Six of these panels surround the base of an indoor robot and tell it when it touches something. Heights are from the floor, radii from the robot's axis, angles from the panel's middle.
- Two rubber buffers carry the panel: M3 sockets facing outwards at 0°, heights 30 and 154 mm, end faces at radius 172.9 mm.
- Two switch plungers wait behind it at height 92 mm, 24 mm either side of the middle. A push of about 15 N should trip them.
- A curved rim is joined on top, from height 174 mm, outer radius 175 mm, 13 mm wide.
- The panels repeat every 60° with 4 mm seams.
- The lower edge stays at least 10 mm off the floor.
- Nothing may stand proud outside to catch clothing.
- 120 a year.

A plain curved sheet does this job: laser-cut from 5052-H32, rolled to a 175 mm outer radius and painted. It spans 58.7°, which leaves the 4 mm seams, and runs from 13 mm above the floor up to the rim at 174 mm.

The screws decide the thickness. They must be flush, and an M3 countersink is 1.66 mm deep. In 1.5 mm sheet it would break through and leave a knife edge; 2 mm keeps a small land under the head. The inner face then lies at 173 mm, against the buffers.

Two screws on the centre line are the only fixings. That lets the panel rock, so a push near one side still reaches the switch on that side. There are no bends or flanges. The curve and the rim joined along the top stiffen the sheet enough to pass a push on to the plungers.

The part in FreeCAD (millimetres):

```python
"""Skirt panel."""

import math
import FreeCAD as App
import Part
from FreeCAD import Vector

SKIRT_D, SKIRT_Z, SKIRT_TOP, SKIRT_T, SKIRT_PANELS, SEAM = 350, 13, 180, 2, 6, 4
RIM_H = 6
BUFFER_Z = (30, 154)
CLEARANCE = {2: 2.4, 2.5: 2.9, 3: 3.4, 4: 4.5, 5: 5.5, 6: 6.6}
UP = Vector(0, 0, 1)
RIGHT = Vector(1, 0, 0)


def countersunk(body, places, d, depth):
    """For ISO 10642 heads."""
    head_r, hole_r = 2.24 * d / 2, CLEARANCE[d] / 2
    sink = head_r - hole_r
    over = 1  # the 90 degree cone starts this far outside the face
    for p in places:
        head = Part.makeCone(head_r + over, hole_r, sink + over, p + RIGHT * over, -RIGHT)
        hole = Part.makeCylinder(hole_r, depth - sink, p - RIGHT * sink, -RIGHT)
        body = body.cut(head.fuse(hole))
    return body


def arc_section(r0, r1, z0, z1, start):
    points = [Vector(r0, 0, z0), Vector(r1, 0, z0), Vector(r1, 0, z1), Vector(r0, 0, z1)]
    face = Part.Face(Part.makePolygon(points + points[:1]))
    return face.rotated(Vector(0, 0, 0), UP, start)


def half_span(count, r):
    """Half the angle of one of count panels that stand a seam apart."""
    return 180 / count - math.degrees(SEAM / 2 / r)


r, span = SKIRT_D / 2, half_span(SKIRT_PANELS, SKIRT_D / 2)
section = arc_section(r - SKIRT_T, r, SKIRT_Z, SKIRT_TOP - RIM_H, -span)
panel = section.revolve(Vector(0, 0, 0), UP, 2 * span)
panel = countersunk(panel, [Vector(r, 0, z) for z in BUFFER_Z], 3, 3)  # flush screws in the panel's colour

result = panel
Part.show(result)
```
